Design the pumping wheel for a small submerged washer pump, 20,000 a year. It runs at 3,000 rpm in either direction and must reach 1.2 m of head with the outlet shut. Heights are from the chamber's rear wall, forward positive. The chamber is 37.3 mm across and its cover lies at +10 mm. A 17.8 mm well opens in the rear wall and holds a magnet, which metal chips must not reach. The rotor's acetal stem, 5.4 mm across, passes through the wheel. It has a shoulder at -8 mm and sprung barbs with holding faces at +7.2 mm, and its tip ends at +9.3 mm. A driving dog on the rotor spans 75 degrees, out to 4.9 mm radius, from -11 to -8.2 mm. The wheel must turn freely for about half a turn before the dog drives it, with up to 130 N mm. The rotor can move 0.2 mm forward.

Rotation either way rules out curved vanes, so there are six straight radial ones. At 34 mm diameter the tips run at 5.3 m/s, and v²/2g gives 1.4 m of head. They end 0.7 mm short of the cover, which allows for the rotor's float.

The hub snaps over the barbs and turns on the stem with a 5.6 mm bore. A lug behind it spans 75 degrees. With the dog's 75 that leaves 210 degrees of free travel. At full torque the lug takes 130 / 4.15 = 31 N on a face of 1.5 x 2.5 mm, about 8 MPa.

A collar 17 mm across reaches 1 mm into the well's mouth and leaves a 0.4 mm gap, so larger chips stay out. Finer grit can still pass.

Acetal suits a wet sliding bore and small snapped parts. The mould parts behind the vanes, which thin from 1.4 to 1.2 mm for release, so no slides are needed.

The model, in CadQuery:

```python
"""Impeller. z runs forward, and the chamber's rear wall lies at z = 2, so the brief's heights are 2 less than those here."""

from math import cos, radians, sin
import cadquery as cq

WELL_R = 8.9
DOG_Z, DOG_R, DOG_ARC = -6, (3.4, 4.9), 75
STEM_R = 2.7
STEM_HOOK_Z = 9.2
IMPELLER_D, VANES, VANE_Z = 34, 6, (3.4, 11.3)
COLLAR_GAP, COLLAR_Z = 0.4, 1  # a collar in the well's mouth keeps out chips that could wedge the magnet


def turned(points):
    """A closed (r, z) outline revolved about z."""
    return cq.Workplane("XZ").polyline(points).close().revolve(360, (0, 0, 0), (0, 1, 0))


def polar(r, angle):
    return r * cos(radians(angle)), r * sin(radians(angle))


def sector(r0, r1, a0, a1, z0, z1):
    """Part of a ring, from z0 to z1."""
    middle = (a0 + a1) / 2
    return (
        cq.Workplane("XY", origin=(0, 0, z0))
        .moveTo(*polar(r0, a0))
        .lineTo(*polar(r1, a0))
        .threePointArc(polar(r1, middle), polar(r1, a1))
        .lineTo(*polar(r0, a1))
        .threePointArc(polar(r0, middle), polar(r0, a0))
        .close()
        .extrude(z1 - z0)
    )


def stack_of(rows):
    """A ruled loft through rectangles (z, x0, x1, y0, y1)."""
    wires = [
        cq.Workplane("XY", origin=((x0 + x1) / 2, (y0 + y1) / 2, z)).rect(x1 - x0, y1 - y0).val()
        for z, x0, x1, y0, y1 in rows
    ]
    return cq.Workplane(obj=cq.Solid.makeLoft(wires, True))


def make_impeller():
    rear, front, bore, collar = DOG_Z + 0.1, STEM_HOOK_Z - 0.2, STEM_R + 0.1, WELL_R - COLLAR_GAP
    impeller = turned([
        (bore + 0.35, rear),
        (DOG_R[1] + 0.05, rear),
        (DOG_R[1] + 0.15, COLLAR_Z),
        (collar, COLLAR_Z),
        (collar, VANE_Z[0]),
        (DOG_R[1], VANE_Z[0]),
        (bore + 1.2, front),
        (bore, front),
        (bore, VANE_Z[0]),
        (bore + 0.1, rear + 0.5),
    ])
    impeller = impeller.union(sector(*DOG_R, DOG_ARC, 2 * DOG_ARC, rear - 2.8, rear))
    vane = stack_of([
        (VANE_Z[0], bore + 0.7, IMPELLER_D / 2, -0.7, 0.7),
        (VANE_Z[1], bore + 0.8, IMPELLER_D / 2 - 0.1, -0.6, 0.6),
    ])
    for angle in range(0, 360, 360 // VANES):
        impeller = impeller.union(vane.rotate((0, 0, 0), (0, 0, 1), angle))
    return impeller


result = make_impeller()
```
